In a driverless forklift, this upright wall ties the two walls that carry the drive unit to the sides of the frame. Heights count from the top of the 20 mm base plate it stands on, widths from the centreline. The drive walls, 25 mm thick and 333 mm high, butt against its rear face at 240 to 265 mm either side; the frame's side members have their inner faces at ±413 mm. A drive plate overhangs its top at 333 mm, and ballast leaves 28 mm between the drive walls' ends and itself. The drive wheel pushes up with 17.6 kN, shared by the two drive walls. Dry indoor use; 120 a year.

The wall has to reach from one side member to the other and up to the drive plate, so it is a plain rectangle, 826 × 333 mm. I cut it by laser from 20 mm S355 and weld it in, which leaves 8 mm to the ballast.

If it carried the whole wheel load alone, each drive wall would push with 8.8 kN at 160 mm from the side member, which is 1.4 kN·m. On edge the plate has 20 × 333² / 6 = 370,000 mm³, so the stress is 4 MPa. Strength doesn't set the thickness.

Two tabs, 60 mm long and 15 mm deep, drop into slots of the base plate at ±120 mm. They place the wall for welding without a fixture, and end 5 mm short of the base plate's underside.

The part in CadQuery (millimetres):

```python
"""Cross wall, drawn flat: x runs across from the centreline, y up from the base plate's top, and the rear face is at z = 0.

BASE_TOP and the constants that end in _Z are heights over the floor.
"""

import cadquery as cq

FLOOR_GAP = 45
BASE_T = 20
BASE_TOP = FLOOR_GAP + BASE_T
POST_Y = 425
CROSS_WALL_T = 20
SILL_T = 12
SILL_Y = POST_Y - SILL_T
TAB_L = 60
TAB_H = 15
CROSS_WALL_TABS = (-120, 120)
GEAR_Z = 340
GEAR_T = 25
LAND_H = 2
SLEW_W = 35
SLEW_Z = GEAR_Z + GEAR_T + LAND_H
SLEW_RECESS = 4
DRIVE_PLATE_Z = SLEW_Z + SLEW_W - SLEW_RECESS


def tabs(places, edge=BASE_TOP, length=TAB_L):
    """Tabs under the lower edge of the wall."""
    return (
        cq.Workplane("XY")
        .pushPoints([(u, edge - TAB_H / 2) for u in places])
        .rect(length, TAB_H)
        .extrude(CROSS_WALL_T)
    )


plate = (
    cq.Workplane("XY")
    .box(2 * SILL_Y, DRIVE_PLATE_Z - BASE_TOP, CROSS_WALL_T, centered=(True, False, False))
    .union(tabs(CROSS_WALL_TABS, 0))
)

result = plate
```
